We need a mount that hangs a standard servo and a rock shaft under a drone's tray; 150 a year. Datum: the servo's output axis, lying along x, with the ears' seating face at x = 0 and the horn on the +x side; y aft, z up.

The tray's underside is at z = 14.5, and screws come down through it. The servo's case measures 40.4 mm along y, centred at y = 10.1, and 20 mm along z. Its ear holes are 49.5 mm apart along y and 10 mm along z. The servo goes in from below, and all four ear screws must be reached from +x.

The rock shaft, 4.95 mm across, runs parallel to the servo at y = −24, z = 7. Its levers occupy x = 9 to 13 and 43 to 47. It turns 57 degrees, with up to 64 N on a lever when the servo stalls. The shaft needs both bearings in this one part.

Servo and shaft must stay parallel and at a fixed distance, so one block holds both. It is milled from 6061-T6, and the two bearings are made in line in one jig.

A 4 mm base lies against the tray; three M3 threads in it take the tray's screws. It leaves 0.5 mm over the servo. Two posts, 6 mm thick, carry the ears on tapped M3 holes. The gap between them is 41 mm, 0.3 mm wider than the case at each end.

The front post also carries one end of the shaft. The other end runs in a 4 mm lug at x = 47.2, right beside the far lever, so the lever's 64 N hardly bends the shaft. Both bores are 5 mm, which gives 0.05 mm of play, and are masked when the part is anodised.

The base narrows to a bar on its way to the lug and leaves the levers free. The lug would block one ear screw, so a 5 mm hole through it lets the key pass.

CAD program (build123d, mm):

```python
"""Servo cradle. The servo's axis is x, and its ears lie on x = 0. The front post and a lug carry the rock shaft."""

from build123d import *

SEAM_Z = 339
ARM_UNDER = -7
ARM_TOP = 10
SPAR = (22, 14)
SPAR_Z = (ARM_UNDER + ARM_TOP) / 2
CENTRE_T = 1.5
CENTRE_TOP = SEAM_Z + SPAR_Z - SPAR[1] / 2
CENTRE_Z = CENTRE_TOP - CENTRE_T
POST_L = 78
TRAY = (138, 194, 3)
TRAY_TOP = CENTRE_Z - POST_L
TRAY_Z = TRAY_TOP - TRAY[2]
HOOK_X = 12
SERVO_X = -33
SERVO_Z = 236.5
SERVO_CASE = (40.4, 20)
SERVO_NOSE = 10.1
SERVO_EARS = (49.5, 10)
SERVO_MID = SERVO_CASE[0] / 2 - SERVO_NOSE
HORN_FACE = 18
HORN_T = 3
ROCKER = (-24, 7)
ROCKER_D = 5
ROCKER_FLOAT = 0.2
LEVER_T = 4
PIVOT_L = 2
PIN_FLAT = 2
LEVER_XS = (HORN_FACE - HORN_T - PIVOT_L - LEVER_T, HOOK_X - PIN_FLAT - SERVO_X)  # from the servo's ears, as the cradle's sizes are
CRADLE_YS, CRADLE_H, CRADLE_BASE, CRADLE_POST, CRADLE_GAP = (-30, 40), 24, 4, 6, 41
CRADLE_FOOT, CRADLE_BAR, CRADLE_LUG, CRADLE_COVE = 19, (-15, -2), 4, 4.5
CRADLE_SCREWS = [(13, -8.5), (13, 34), (40, -8.5)]
LUG_X = LEVER_XS[1] + LEVER_T + ROCKER_FLOAT
MAX = (Align.CENTER, Align.CENTER, Align.MAX)


def grid(x, y):
    return [(i * x / 2, j * y / 2) for i in (-1, 1) for j in (-1, 1)]


def turned(*points):
    """A body of revolution about z, from its (radius, z) corners."""
    with BuildPart(mode=Mode.PRIVATE) as body:
        with BuildSketch(Plane.XZ):
            Polygon(*points, align=None)
        revolve(axis=Axis.Z)
    return body.part


def rod(d, z0, z1):
    return turned((0, z0), (d / 2, z0), (d / 2, z1), (0, z1))


def ear_holes():
    return [(SERVO_MID + y, z) for y, z in grid(*SERVO_EARS)]


def cradle_outline():
    (front, back), (near, far), end = CRADLE_YS, CRADLE_BAR, LUG_X + CRADLE_LUG
    coves = [(0, near), (LUG_X, near), (CRADLE_FOOT, far)]
    with BuildSketch(mode=Mode.PRIVATE) as outline:
        Polygon((-CRADLE_POST, front), (0, front), *coves[:2], (LUG_X, front), (end, front), (end, far), coves[2], (CRADLE_FOOT, back), (-CRADLE_POST, back), align=None)
        fillet([outline.vertices().sort_by_distance(corner)[0] for corner in coves], CRADLE_COVE)
    return outline.sketch


top = TRAY_Z - SERVO_Z
with BuildPart() as cradle:
    extrude(Pos(0, 0, top) * cradle_outline(), -CRADLE_H)
    with BuildSketch(Plane.XY.offset(top - CRADLE_BASE)):
        with Locations((LUG_X / 2, 0)):
            Rectangle(LUG_X, 2 * CRADLE_YS[1])
        with Locations((0, SERVO_MID)):
            Rectangle(2 * CRADLE_POST, CRADLE_GAP)
    extrude(amount=-CRADLE_H, mode=Mode.SUBTRACT)
    with Locations((LUG_X, 0)):
        Box(2 * CRADLE_LUG, 2 * CRADLE_YS[1], CRADLE_H, align=MAX, mode=Mode.SUBTRACT)
    with BuildSketch(Plane.YZ), Locations(*ear_holes()):
        Circle(1.5)
    extrude(amount=-CRADLE_POST, mode=Mode.SUBTRACT)
    with Locations(Plane.YZ.offset(LUG_X + CRADLE_LUG)):
        with Locations(ROCKER):
            CounterSinkHole(ROCKER_D / 2, ROCKER_D / 2 + 0.4, counter_sink_angle=90)
        with Locations(ear_holes()[1]):
            Hole(ROCKER_D / 2, CRADLE_LUG)  # the key's way to the servo's screw
    add([Pos(*p) * rod(3, top - CRADLE_BASE, top) for p in CRADLE_SCREWS], mode=Mode.SUBTRACT)

result = cradle.part
```
